Cooling air enters a generator's canopy through grilles of up to 189 holes, each 20 mm square, and behind each grille a sheet-metal hood turns it upward; this part has to soak up engine noise that would otherwise bounce off the hood's back wall and out of the grille. Measured inside from the hood's floor, that wall is 817 mm wide and 228.5 mm high, and it stands 168.5 mm behind the grille's sheet. Rain that blows in runs back out along the floor, the upward passage must stay larger than the grille's open area, and 1,200 are needed a year.

Noise would bounce off the hood's back wall on its way out, so that wall is covered with sound-absorbing foam. A plain rectangle, 810 x 220 mm, covers nearly all of it. It is cut flat from sheet and glued on, with no mould.

The foam is 25 mm thick. That suits high notes best: a quarter wavelength of 25 mm is 343 / (4 x 0.025) = 3,400 Hz. Thicker foam would reach lower but take room from the air. With 25 mm, about 143 mm of depth stays open, and 0.817 x 0.143 = 0.117 m² compares with 189 x 0.0004 = 0.076 m² in the grille, so the lining does not choke the inlet.

The rectangle is 3.5 mm short of the hood at each side, which makes it easy to place. Its lower edge sits as far above the floor, so that rain can run out beneath the foam.

The model, in OpenSCAD:

```openscad
// Wall hood lining. The origin is in the middle of its glued face, 113.5 above
// the hood's floor; y runs toward the grille and z up.

$fn = 96;

LINING = 25;  // foam is cut to 25 thick
WALL_HOOD = [820, 230];
inset = 5;

module lining(w, h, inset) {
    translate([-(w / 2 - inset), 0, -(h / 2 - inset)])
        cube([w - 2 * inset, LINING, h - 2 * inset]);
}

lining(WALL_HOOD[0], WALL_HOOD[1], inset);
```
